The lower half of a robotic mower's sealed chassis carries every unit of the machine. Datum: ground under the rear axle's middle, y aft, z up, mm.
- Lid: lands at z = 136 on a 5 mm sponge ring.
- Two axle housings: 47 mm spigots on y = 0, z = 100, flanges at x = ±140.
- Two caster bushes: 17 mm, at (±98, −308), entering at z = 95.
- Cutter cup: acetal, 93 mm across, upright at y = −170. It slides 55 mm and has 10 mm keys fore and aft. A bellows cuff 3 mm thick seals round its guide; a 130 × 18 mm cam bridge sits over it at z = 166, turned 135° from x. The motor's 5 mm lead leaves the cup on the +x side.
- Blade shield: hangs under the cup and moves with it. It reaches 109 mm sideways, 126 mm forward and 120 mm aft of the cup's axis; its top travels from z = 39 to 94. The blades sweep 180 mm and are set 20 to 60 mm above the ground.
- Battery 92 × 68 × 29 from below, centred at y = 68; hatch at z = 70.
- Boards: 180 × 84 at (0, 68, 108); 214 × 24 at (0, −308, 131).
- 20 mm switch at (104, 48).
- Charge contacts on M4 studs at x = ±36, z = 111; station pins 42 apart.
- Wheels begin at x = ±159.
- Load: 74 N on one wheel, 4 N m per motor. Hose-proof.
- 20,000 a year.

All axes have to hold their places relative to each other, so one piece carries them: an injection moulding in PP-GF30, which stays stiff outdoors and takes thread-forming screws.

- Walls are 3 mm with 1.5° of draft. The floor lies at z = 95 over the cutter and casters, and drops to z = 70 only at the rear for gearmotors, battery and switch. Ribs 2 mm thick stiffen the floor.
- The cup's tower rises to z = 178. Eight narrow strips inside it, from z = 95 to 160, leave 0.4 mm a side, room for warm acetal to grow. Slots take the keys, the motor's lead and the bridge.
- A ring round the tower leaves about 2.4 mm for the 3 mm cuff, which seals by squeeze.
- The lid's sponge lies in a groove 3 mm deep, with the screw bosses outside it, so no screw hole leads indoors.
- The axle collars face sideways and are formed by two slides. The holes of the charge studs, with their O-ring seats, face forward and need a third slide, with a pin on each side of the snout.
- A wedge-shaped snout at the front parts the station's pins.

CAD program (FreeCAD, mm):

```python
"""Chassis tub. ."""

import math
import FreeCAD as App
import Part
from FreeCAD import Vector

WALL = 3
PILOT = 2.7
BOSS_D = 8
SMALL_PILOT, SMALL_BOSS_D = 2.3, 6.5  # for 2.9 mm thread-forming screws
TUB_W, TUB_FRONT, TUB_REAR, TUB_R, TUB_DRAFT = 256, -338, 118, 45, 1.5
TUB_Y, TUB_L = (TUB_FRONT + TUB_REAR) / 2, TUB_REAR - TUB_FRONT
RIM_Z, FLOOR_Z, SUMP_Z, SUMP_FRONT = 136, 95, 70, -44
FLANGE, FLANGE_T = 8, 6
GROOVE_W = 5.4
GROOVE_DEPTH = 3
LID_EARS = [(62, -349, -90), (139, -250, 0), (139, -150, 0), (139, -55, 0), (139, 55, 0), (70, 129, 90)]
SNOUT_W, SNOUT_Y, SNOUT_Z, SNOUT_CAP, SNOUT_TIP, SNOUT_RAKE = 40, -378, 86, 10, 8, 30
GUARD_X, GUARD_Y, GUARD_Z = 114, -244, 48
SWITCH_AT = (104, 48)
SWITCH_D = 20
CONTACT_X = 36
CONTACT_Z = 111
CONTACT_H = 20
STUD_HOLE = 4.3
PILLAR_FLATS = 8
SMALL_GLAND = 0.75
BAY_Y, BAY_W, BAY_L, BAY_ROOF = 68, 112, 76, 97.5
HATCH_SCREWS = [(x, BAY_Y + y) for x in (-66, 66) for y in (-26, 26)]
FOAM = (60, 50, 8)
FOAM_X = -16
PACK_SOCKET_X = 28.5
MAIN_AT = (0, BAY_Y, 108)
MAIN_HOLES = [(-83, -35), (83, -35), (-83, 32), (83, 32), (0, -4)]
FRONT_AT = (0, -308, 131)
FRONT_HOLES = [(-76, 0), (76, 0), (-18, 0)]
WHEEL_D = 200
AXLE_Z = WHEEL_D / 2
GEARBOX_X = 112
SPIGOT_D = 47
SPIGOT_L = 28
HOUSING_SCREWS = [(a, b) for a in (-31, 31) for b in (-17, 17)]
CASTER_X = 98
CASTER_Y = -308
BUSH_D = 17
BUSH_L = 23
BUSH_EAR = 24
EAR_TURN = 38
CASTER_ROOF = 128.5
CUTTER_Y = -170
LIFT = 20
CUP_R = 46.5
CUP_TOP = 150
KEY_W = 10
FOLLOWER_Z = 145
TOWER_R, TOWER_TOP, TOWER_WAIST, GUIDE_TOP, GUIDE_PLAY, WELL_R, WELL_ROOF = 47.3, 178, 117.5, 160, 0.4, 70.5, 116
BRIDGE_Z = 166
BRIDGE_W = 18
BRIDGE_R = 60
BRIDGE_TURN = 135
LEAD_D = 5
LEAD_WINDOW = 16
UP = Vector(0, 0, 1)


def tan(degrees):
    return math.tan(math.radians(degrees))


def polar(r, degrees, y=0):
    return r * math.cos(math.radians(degrees)), y + r * math.sin(math.radians(degrees))


def paired(places):
    """Each place on the left and on the right."""
    return [(side * p[0], *p[1:]) for p in places for side in (1, -1)]


def mirrored(half):
    return [*half, *((-x, y, r) for x, y, r in reversed(half))]


def peg(d, z0, z1, at=(0, 0), draft=0.6):
    """A round post, or the core of a hole: d across at z0, narrowing toward z1."""
    base, way, height = Vector(at[0], at[1], z0), Vector(0, 0, z1 - z0), abs(z1 - z0)
    if not draft:
        return Part.makeCylinder(d / 2, height, base, way)
    return Part.makeCone(d / 2, d / 2 - height * tan(draft), height, base, way)


def outline(corners, z, less=0):
    """A closed wire at height z from counterclockwise (x, y, radius) corners, drawn in by less."""
    points = [Vector(x, y, z) for x, y, _ in corners]
    stops = []
    for before, at, after, corner in zip(points[-1:] + points[:-1], points, points[1:] + points[:1], corners):
        u, v = (at - before).normalize(), (after - at).normalize()
        along = 1 + u.dot(v)
        at = at + (UP.cross(u) + UP.cross(v)) * (less / along)
        if not corner[2]:
            stops.append([at])
            continue
        turn = u.cross(v).z
        bend = 1 if turn > 0 else -1
        r = corner[2] - bend * less
        reach = r * abs(turn) / along
        start, end = at - u * reach, at + v * reach
        centre = start + UP.cross(u) * (bend * r)
        stops.append([start, centre + (at - centre).normalize() * r, end])
    edges = []
    for stop, following in zip(stops, stops[1:] + stops[:1]):
        if len(stop) == 3:
            edges.append(Part.Arc(*stop).toShape())
        edges.append(Part.LineSegment(stop[-1], following[0]).toShape())
    return Part.Wire(edges)


def drafted(corners, z0, z1, draft, less=0):
    """A body on an outline drawn in by less, run from z0 to z1 and narrowing on its way."""
    height = abs(z1 - z0)
    if not draft:
        return Part.Face(outline(corners, min(z0, z1), less)).extrude(UP * height)
    return Part.makeLoft([outline(corners, z0, less), outline(corners, z1, less + height * tan(draft))], True, True)


def block(w, l, r, z0, z1, at=(0, 0), draft=1.0):
    """A box with round corners: w by l at z0, narrowing toward z1."""
    x, y = at
    corners = [(x + a * w / 2, y + b * l / 2, r) for a, b in ((-1, -1), (1, -1), (1, 1), (-1, 1))]
    return drafted(corners, z0, z1, draft)


def rib(a, b, z0, z1, t=2.0, draft=0.6):
    """A drafted rib from a to b, t thick at its root z0."""
    a, b = Vector(*a), Vector(*b)
    side = UP.cross(b - a).normalize() * (t / 2)
    return drafted([(p.x, p.y, 0) for p in (a - side, b - side, b + side, a + side)], z0, z1, draft)


def band(w, l, r, t, z0, z1, at=(0, 0)):
    """An upright ring t wide, inside a rectangle with round corners."""
    return block(w, l, r, z0, z1, at, 0).cut(block(w - 2 * t, l - 2 * t, r - t, z0, z1, at, 0))


def turned(profile, at=(0, 0)):
    """A body of revolution about an upright axis, from (r, z) corners."""
    points = [Vector(r, 0, z) for r, z in profile]
    face = Part.Face(Part.makePolygon(points + points[:1]))
    return face.revolve(Vector(0, 0, 0), UP, 360).translated(Vector(*at))


def ring_of(shape, count, start=0):
    return [shape.rotated(Vector(0, 0, 0), UP, start + 360 * k / count) for k in range(count)]


def tub_room(less, floor, sump):
    """The tub's outside drawn in by less: a shallow tray with a deep sump at the rear."""
    size = (TUB_W - 2 * less, TUB_L - 2 * less, TUB_R - less)
    deep = block(*size, RIM_Z, sump, (0, TUB_Y), TUB_DRAFT)
    step = block(400, 400, 5, sump - 1, floor, (0, SUMP_FRONT + less - 200), 3)
    return deep.cut(step)


def on_axle(shape, side):
    """From the axle's frame (z outward from the gearbox face) to one side of the tub."""
    turn = App.Rotation(Vector(0, side, 0), Vector(0, 0, 1), Vector(side, 0, 0), "ZXY")
    return shape.transformed(App.Placement(Vector(side * GEARBOX_X, 0, AXLE_Z), turn).toMatrix())


def contact_place(side):
    """On the tub's front wall, z pointing out of it."""
    y = TUB_FRONT + (RIM_Z - CONTACT_Z) * tan(TUB_DRAFT)
    return App.Placement(Vector(side * CONTACT_X, y, CONTACT_Z), App.Rotation(UP, Vector(0, -1, -tan(TUB_DRAFT))))


def stud_hole(side, length):
    """The hole of a charge pillar's stud, with the gland of its O-ring."""
    out = Vector(0, -1, 0)
    hole = Part.makeCylinder(STUD_HOLE / 2, length, Vector(side * CONTACT_X, TUB_FRONT + 5, CONTACT_Z), out)
    gland = peg(6.4, 0.5, -SMALL_GLAND, draft=5).transformed(contact_place(side).toMatrix())
    return [hole, gland, Part.makeCylinder(3.4, length - 4, Vector(side * CONTACT_X, TUB_FRONT + 0.4, CONTACT_Z), out)]


def collar_bore():
    """The seat of an axle housing, with the recess of its O-ring."""
    r, recess = SPIGOT_D / 2, SPIGOT_L - 2.7
    return turned([(0, 8), (r, 8), (r + 0.2, recess), (r + 1.6, recess), (r + 1.6, SPIGOT_L), (0, SPIGOT_L)])


def flange_outline(z0, z1, draft):
    """The rim of tub and lid, with its screw ears."""
    root = 0.005  # the ears' inner corners are all but sharp at z0 and open into small cones
    ears = []
    for x, y, way in LID_EARS:
        c, s = polar(1, way)
        ears.append([(x + a * c - b * s, y + a * s + b * c, r) for a, b, r in ((-3, -6, root), (6, -6, 4), (6, 6, 4), (-3, 6, root))])
    half = list(ears[0])
    half.append((TUB_W / 2 + FLANGE, TUB_FRONT - FLANGE, TUB_R + FLANGE))
    for ear in ears[1:-1]:
        half += ear
    half.append((TUB_W / 2 + FLANGE, TUB_REAR + FLANGE, TUB_R + FLANGE))
    half += ears[-1]
    return drafted(mirrored(half), z0, z1, draft)


def board_posts(at, holes, floor):
    """Posts under a board, and their cores: a pilot from above and a lightening hole from below."""
    places = [(at[0] + x, at[1] + y) for x, y in holes]
    posts = [peg(SMALL_BOSS_D, at[2], floor + 1, p, -0.8) for p in places]
    return posts, [core for p in places for core in (peg(SMALL_PILOT + 0.05, at[2], at[2] - 11, p, 0.3), peg(4, floor, at[2] - 13.5, p))]


def ear_turn(side):
    """The way a caster bush's ear points: forward and inward, clear of the fork."""
    return 270 - side * EAR_TURN


def bush_screw(side):
    x, y = polar(BUSH_EAR, ear_turn(side), CASTER_Y)
    return x + side * CASTER_X, y


def snout_plan():
    """The snout from above: a wedge, which steers the nose between the station's pins."""
    shoulder = SNOUT_Y + (SNOUT_W - SNOUT_TIP) / 2 * tan(SNOUT_RAKE)
    r = WALL + 1
    return mirrored([(SNOUT_TIP / 2, SNOUT_Y, r), (SNOUT_W / 2, shoulder, r), (SNOUT_W / 2, TUB_FRONT + SNOUT_CAP, r)])


cutter, bay, wall_x = (0, CUTTER_Y), (0, BAY_Y), TUB_W / 2 - WALL + 0.5 - GEARBOX_X
tub = tub_room(0, FLOOR_Z, SUMP_Z)
tub = tub.fuse(flange_outline(RIM_Z, RIM_Z - FLANGE_T, 1))
# The snout parts the station's two pins; its flanks are open behind the cap, and the contacts' tips lie inside them
nose, reach = (0, TUB_FRONT), 2 * (TUB_FRONT - SNOUT_Y)
snout = drafted(snout_plan(), RIM_Z, SNOUT_Z, 1).cut(drafted(snout_plan(), SNOUT_Z, RIM_Z - WALL, 0.6, WALL))
snout = snout.cut(block(reach, 2 * (TUB_FRONT - SNOUT_Y - SNOUT_CAP), 1, SNOUT_Z, CONTACT_Z + CONTACT_H / 2 + 2, nose, 0.6))
snout = snout.common(block(reach, reach, 1, RIM_Z, SNOUT_Z, (0, TUB_FRONT + 2.5 - reach / 2)))
tub = tub.fuse([snout, rib((0, SNOUT_Y + 2), (0, TUB_FRONT + 2.5), RIM_Z - 1, FLOOR_Z + 1, 2.8)])
tub = tub.cut(tub_room(WALL, FLOOR_Z + WALL, SUMP_Z + WALL))
# Groove for the lid seal
tub = tub.cut(band(TUB_W + 2 * GROOVE_W, TUB_L + 2 * GROOVE_W, TUB_R + GROOVE_W, GROOVE_W, RIM_Z, RIM_Z - GROOVE_DEPTH, (0, TUB_Y)))
# Floor ribs, blade guards, lid screw bosses
ribs = [((side * (WELL_R + 1), CUTTER_Y), (side * (TUB_W / 2 - 2.5), CUTTER_Y)) for side in (1, -1)]
ribs += [((-TUB_W / 2 + 2.5, y), (TUB_W / 2 - 2.5, y)) for y in (-262, -78)] + [((x, TUB_FRONT + 2.5), (x, -261.5)) for x in (-56, 56)]
ribs += [((x, -262.5), (x, SUMP_FRONT - 2)) for x in (-84, 84)]
tub = tub.fuse([rib(a, b, FLOOR_Z + 1, FLOOR_Z + 12) for a, b in ribs])
tub = tub.fuse([rib((x, GUARD_Y), (x, SUMP_FRONT - 6), FLOOR_Z + 1, GUARD_Z, 3.4) for x in (-GUARD_X, GUARD_X)])
tub = tub.fuse([peg(BOSS_D, RIM_Z - 2, RIM_Z - 15, (x, y)) for x, y, _ in paired(LID_EARS)])
tub = tub.cut([peg(PILOT + 0.05, RIM_Z, RIM_Z - 12.5, (x, y), 0.3) for x, y, _ in paired(LID_EARS)])
# Guide tower of the cutter, in the well of its bellows
tub = tub.fuse(peg(2 * (WELL_R + WALL), FLOOR_Z + 1, WELL_ROOF + WALL, cutter, 1))
tub = tub.cut(peg(2 * WELL_R, FLOOR_Z, WELL_ROOF, cutter, 1))
r = TOWER_R
tub = tub.fuse(turned([(0, FLOOR_Z), (r + 2.75, FLOOR_Z), (r + 3, WELL_ROOF + 1), (r + 3.5, WELL_ROOF + 2), (r + 2.9, TOWER_TOP), (0, TOWER_TOP)], cutter))
tub = tub.cut(turned([(0, FLOOR_Z), (r + 0.25, FLOOR_Z), (r, TOWER_WAIST), (r + 0.6, TOWER_TOP), (0, TOWER_TOP)], cutter))
# A ring round the tower squeezes the bellows' cuff by a sixth
tub = tub.fuse(turned([(r + 5.4, WELL_ROOF + 1), (r + 7.6, WELL_ROOF + 1), (r + 7.5, WELL_ROOF - 5), (r + 6, WELL_ROOF - 5), (r + 5.45, WELL_ROOF - 4.3)], cutter))
# Eight greased strips guide the acetal cup and leave it room to grow when warm; slots take its keys, its lead and the cam's bridge
guide = [(CUP_R + GUIDE_PLAY, -1, 0), (r + 1.5, -2.5, 0), (r + 1.5, 2.5, 0), (CUP_R + GUIDE_PLAY, 1, 0)]
tub = tub.fuse([strip.translated(Vector(*cutter)) for strip in ring_of(drafted(guide, FLOOR_Z, GUIDE_TOP, 0), 8, 22.5)])
slot_floor = 2 * FOLLOWER_Z - CUP_TOP - LIFT
tub = tub.cut([rib(polar(r - 6, a, CUTTER_Y), polar(r + 8, a, CUTTER_Y), TOWER_TOP + 1, slot_floor, KEY_W + 1.6) for a in (90, 270)])
tub = tub.cut(rib((r - 6, CUTTER_Y + LEAD_D), (r + 8, CUTTER_Y + LEAD_D), TOWER_TOP + 1, WELL_ROOF + WALL, LEAD_WINDOW + 3))
for a in (BRIDGE_TURN, BRIDGE_TURN + 180):
    posts, cores = board_posts((0, 0, BRIDGE_Z), [polar(BRIDGE_R, a, CUTTER_Y)], WELL_ROOF)
    tub = tub.fuse([*posts, rib(polar(r + 2, a, CUTTER_Y), polar(BRIDGE_R - 2, a, CUTTER_Y), WELL_ROOF + 1, BRIDGE_Z - 1, 2.6)])
    tub = tub.cut([*cores, rib(polar(r - 6, a, CUTTER_Y), polar(r + 8, a, CUTTER_Y), TOWER_TOP + 1, BRIDGE_Z, BRIDGE_W + 0.7)])
# Ribs that keep the charge contacts and their pillars from turning
tub = tub.fuse([rib((x, TUB_FRONT + 2), (x, TUB_FRONT - FLANGE + 0.2), RIM_Z - FLANGE_T + 1, CONTACT_Z - CONTACT_H / 2) for x, _ in paired([(CONTACT_X + PILLAR_FLATS / 2 + 1, 0)])])
# Caster towers, closed at the top
for side in (1, -1):
    at = side * CASTER_X, CASTER_Y
    tub = tub.fuse([peg(BUSH_D + 6, FLOOR_Z + 1, CASTER_ROOF + 2, at), *(rib(at, Vector(*at) + Vector(*polar(17, a)), FLOOR_Z + 1, FLOOR_Z + BUSH_L) for a in (0, 90, 180, 270))])
    tub = tub.fuse(peg(BOSS_D, FLOOR_Z + 1, FLOOR_Z + 15, bush_screw(side)))
    tub = tub.cut([peg(BUSH_D, FLOOR_Z, CASTER_ROOF, at), peg(PILOT + 0.05, FLOOR_Z, FLOOR_Z + 12.5, bush_screw(side), 0.3)])
# Battery bay, open from below
tub = tub.fuse(block(BAY_W + 2 * WALL, BAY_L + 2 * WALL, 3 + WALL, SUMP_Z + 1, BAY_ROOF + WALL, bay))
tub = tub.fuse([peg(BOSS_D, SUMP_Z + 1, SUMP_Z + 14, at) for at in HATCH_SCREWS])
tub = tub.cut(block(BAY_W, BAY_L, 3, SUMP_Z, BAY_ROOF, bay))
tub = tub.fuse(block(FOAM[0] + 4, FOAM[1] + 4, 6, BAY_ROOF + 1, BAY_ROOF - 2.5, (FOAM_X, BAY_Y)))
tub = tub.cut(block(FOAM[0] - 0.2, FOAM[1] - 0.2, 4, BAY_ROOF - 2.5, BAY_ROOF, (FOAM_X, BAY_Y)))
tub = tub.cut([block(34, 14, 3, BAY_ROOF, BAY_ROOF + WALL, (PACK_SOCKET_X + 8.5, BAY_Y), 0), *(peg(PILOT + 0.05, SUMP_Z, SUMP_Z + 11.5, at, 0.3) for at in HATCH_SCREWS)])
# Hole of the main switch, board posts
tub = tub.cut(peg(SWITCH_D + 0.2, SUMP_Z, SUMP_Z + WALL, SWITCH_AT, 0))
for posts, cores in (board_posts(FRONT_AT, FRONT_HOLES, FLOOR_Z), board_posts(MAIN_AT, MAIN_HOLES[:4], SUMP_Z)):
    tub = tub.fuse(posts)
    tub = tub.cut(cores)
middle = (0, BAY_Y + MAIN_HOLES[4][1])
tub = tub.fuse(peg(SMALL_BOSS_D, MAIN_AT[2], BAY_ROOF + 1, middle, -0.8))
tub = tub.cut(peg(SMALL_PILOT + 0.05, MAIN_AT[2], BAY_ROOF + 1.5, middle, 0.3))
# Collars and bosses for the axle housings, holes for the charge pillars
for side in (1, -1):
    tub = tub.fuse([on_axle(s, side) for s in (peg(SPIGOT_D + 8.6, wall_x, SPIGOT_L), *(peg(BOSS_D + 0.6, wall_x, SPIGOT_L, at) for at in HOUSING_SCREWS))])
    tub = tub.cut([on_axle(s, side) for s in (collar_bore(), *(peg(PILOT + 0.05, SPIGOT_L, SPIGOT_L - 11.5, at, 0.3) for at in HOUSING_SCREWS))])
    tub = tub.cut(stud_hole(side, 10))

result = tub.removeSplitter()
Part.show(result)
```
